Wanted, 300 a year: the ram of an air-over-oil bench press. It carries up to 35 kN from piston to tool, over a stroke of 100 mm. Heights are from its lower end, in the raised position.

The piston's underside is 215 mm up. It has a socket 35 mm across and 12 mm deep, with an O-ring in its wall that seals on the ram, then an M30 x 1.5 thread that ends 258.5 mm up. The ram may not stand above that. Oil over the piston reaches 112 bar, and a 20 mm plunger dives through it down the axis, to 63 mm. It can overrun by an estimated 6 mm, but only with the ram at least 20 mm down.

A bronze bush with a 35 mm bore, a seal and a wiper surround the ram from 40 to 83 mm. A flat arm with a 22 mm hole bears on the lower end. Through it comes the tool holder's neck, 21.85 mm across, 5.5 mm into the ram, then an M20 x 1.5 stud, to 26.5 mm. The fitter must be able to hold the ram while he tightens the holder. The press's top plate is 25 mm up. Grit and damp reach the lower end.

The plunger needs room inside the ram, so a pocket 22 mm wide runs 197 mm down from the top. It is full width down to 60 mm, 3 below the end of the plunger's stroke, and leaves 1 mm of oil all round. About 13 mm of solid steel separates it from the holder's thread, so no oil gets out there.

The ram is C45, turned, induction hardened, ground and hard chromed, for the seal and against grit. Finished at 34.95 mm, it has 0.05 mm of play in the bush. Tapered ends let it enter the seals.

Its lower face bears on the arm with a ring 33.8 mm outside and 22.6 inside: 35,000 / 497 = 70 N/mm2. A 22 mm recess, 6.5 mm deep, clears the holder's neck. The M20 thread follows.

Spanner flats, 32 mm across, lie 3 to 17 mm up. A spanner reaches them below the top plate, and in work they never enter the bush. But the ram is fitted from above, lower end first, and then they pass the bush's seal. Their edges, up to 1.5 mm deep, can cut its lip, so the fitter must fill the flats flush with plastic pieces, and take these out below the bush.

The model, in CadQuery:

```python
"""Ram. z = 0 is the end that bears on the guide arm, with 70 N/mm2 at full force"""

import math
import cadquery as cq

M20_D, M20_PITCH, M20_CORE = 20, 1.5, 18.5  # major diameter, pitch, tap drill
M30_D = 30
RUN_OUT = 3
RUNNING = 0.05  # comes off a shaft that slides
CHROME_UM = 20
PLATED = RUNNING + 2 * CHROME_UM / 1000  # comes off a sliding shaft that is hard chromed
RELIEF = 3  # width of a thread's undercut or run-out
BROKEN_EDGE = 0.3
THREAD_EDGE = 1.2
BASE_T, DAYLIGHT, TOP_T = 35, 405, 30
TOP_UNDER = BASE_T + DAYLIGHT
DECK = TOP_UNDER + TOP_T  # upper face of the top plate
FLANGE_T = 20
HEAD_T = 30
HEAD_Z = DECK + FLANGE_T
WORK_BARREL_Z = HEAD_Z + HEAD_T
SEAL_LEAD = 1.5
LEAD_ANGLE = 20
SPIGOT_H = 10
RAM_D, RAM_FLATS, RAM_FLATS_H, RAM_FLATS_ROOT, STROKE = 35, 32, 14, 0.8, 100
WORK_PISTON_Z = WORK_BARREL_Z + SPIGOT_H + STROKE
RAM_SOCKET, RAM_UPPER_THREAD = 12, 30
POCKET_D, POCKET_DEPTH = 22, 197  # takes the plunger
FINGER_GAP = 25  # stays open between the raised guide arm and the top plate, ISO 13854
RAM_Z = TOP_UNDER - FINGER_GAP  # the ram's lower end
RAM_BODY = WORK_PISTON_Z + RAM_SOCKET - RAM_Z
NECK_D = 22
RAM_PILOT, RAM_TAPPED = 6.5, 30


def revolved(*points):
    """A half section in (radius, z), revolved about Z."""
    return cq.Workplane("XZ").polyline(points).close().revolve(360, (0, 0, 0), (0, 1, 0))


def lead_width(length):
    """How much a seal's lead-in of this length opens, a side."""
    return length * math.tan(math.radians(LEAD_ANGLE))


top, r = RAM_BODY + RAM_UPPER_THREAD, (RAM_D - PLATED) / 2
shoulder = r - lead_width(SEAL_LEAD)

# body, with the upper thread and its undercut
ram = (
    cq.Workplane("XZ")
    .moveTo(0, 0)
    .lineTo(shoulder, 0)
    .lineTo(r, SEAL_LEAD)
    .lineTo(r, RAM_BODY - SEAL_LEAD)
    .lineTo(shoulder, RAM_BODY)
    .lineTo(M30_D / 2, RAM_BODY)
    .threePointArc(
        (M30_D / 2 - RELIEF / 2, RAM_BODY + RELIEF / 2),
        (M30_D / 2, RAM_BODY + RELIEF),
    )
    .lineTo(M30_D / 2, top - THREAD_EDGE)
    .lineTo(M30_D / 2 - THREAD_EDGE, top)
    .lineTo(0, top)
    .close()
    .revolve(360, (0, 0, 0), (0, 1, 0))
)

# pocket, ending in the point of a 118 degree drill
pocket_end = top - POCKET_DEPTH
pocket = revolved(
    (0, top),
    (POCKET_D / 2, top),
    (POCKET_D / 2, pocket_end),
    (0, pocket_end - 0.3 * POCKET_D),
)

# blind tapped hole, drilled RUN_OUT pitches deeper than its thread, with a pilot bore at its mouth
drilled = RAM_TAPPED + RUN_OUT * M20_PITCH
socket = revolved(
    (0, 0),
    (NECK_D / 2 + BROKEN_EDGE, 0),
    (NECK_D / 2, BROKEN_EDGE),
    (NECK_D / 2, RAM_PILOT),
    (M20_D / 2, RAM_PILOT),
    (M20_D / 2, RAM_TAPPED),
    (M20_CORE / 2, RAM_TAPPED),
    (M20_CORE / 2, drilled),
    (0, drilled + 0.3 * M20_CORE),
)

# spanner flats
flats = (
    cq.Workplane("XY", origin=(0, 0, RELIEF + RAM_FLATS_H / 2))
    .pushPoints([(0, side * RAM_FLATS) for side in (-1, 1)])
    .box(2 * RAM_D, RAM_FLATS, RAM_FLATS_H)
    .edges("|X")
    .fillet(RAM_FLATS_ROOT)
)

result = ram.cut(pocket).cut(socket).cut(flats)
```
